The foot of a white kiosk needs a gold line round it, which also hides a joint.

Zero is the underside of the steel base plate, on the column's axis; y points to the rear. The plate is 25 mm thick. Its edge is a half circle of radius 244 in front, running on into straight flanks from y = 0. A plastic cover stands on the plate, with its rim at 25.15 mm and a radius of 243.4. Its rear corners begin to round off at y = 22, and the gold should end there.

Nothing may hang below the plate, where castors swing. Visitors brush past with bare ankles, and the floor is mopped daily. There is no load beyond knocks from shoes. No fixings may show. One per kiosk, 40 a year.

The gold has to survive shoes and mops, so it is solid metal: brass C260 strip, polished and clear lacquered.

A strip 25 mm high and 2 mm thick is rolled to an inside radius of 244.2 mm, which leaves 0.2 mm for adhesive tape on the plate's edge. Two straight tails run along the flanks to y = 22. The developed length is π x 245.2 + 2 x 22 = 814 mm.

The strip sits from 1 to 26 mm. It therefore stays clear of the castors and rises 0.85 mm past the cover's rim, which hides the seam. The rim lies 0.8 mm inside the band, so the cover can move a little with warmth.

The strip's long edges are rounded to 0.4 mm for the ankles. Its two cut ends stand 2.2 mm out from the plate, where ankles and mops would catch on them if they were square. Their edges and corners are therefore rounded to 0.4 mm as well, before the strip is polished. It springs on from the front, and the tape leaves no fixing in sight.

The model, in CadQuery:

```python
"""Base band; z = 0 is its lower edge, 1 mm above the underside of the base plate."""

import math
import cadquery as cq

BACK = 30
TAPE = 0.2
BASE_R = 244
COVER_EDGE = 8
BAND_H = 25
BASE_BAND_T = 2
BAND_EDGE = 0.4  # the radius of the strip's edges, along its length and round its cut ends
BASE_BAND = (BASE_R + TAPE, BASE_BAND_T, 0, BACK - COVER_EDGE)


def polar(r, degrees, about=(0, 0)):
    return about[0] + r * math.cos(math.radians(degrees)), about[1] + r * math.sin(math.radians(degrees))


def band_run(r, t, draft, back):
    """The middle line of a band: where it starts, its heading, the way it bends, and the length of a tail."""
    root, heading = cq.Vector(*polar(r + t / 2, -draft), BAND_H / 2), cq.Vector(*polar(1, -90 - draft), 0)
    tail = (root.y - back) / heading.y
    return root - heading * tail, heading, cq.Vector(*polar(1, 180 - draft), 0), tail


def band(r, t, draft, back):
    """A round-edged strip, rolled round the plan between two straight tails."""
    start, heading, toward, tail = band_run(r, t, draft, back)
    root = start + heading * tail
    middle = (
        cq.Workplane("XY", origin=(0, 0, root.z))
        .moveTo(start.x, start.y)
        .lineTo(root.x, root.y)
        .threePointArc((0, -r - t / 2), (-root.x, root.y))
        .lineTo(-start.x, start.y)
        .wire()
    )
    section = cq.Sketch().rect(t, BAND_H).vertices().fillet(BAND_EDGE)
    return (
        cq.Workplane(cq.Plane(origin=start, xDir=toward, normal=heading))
        .placeSketch(section)
        .sweep(middle)
        .faces(">Y")
        .edges()
        .fillet(BAND_EDGE - 0.01)  # the cut ends; 0.01 less, so that no corner of the fillet shrinks to a point
    )


result = band(*BASE_BAND)
```
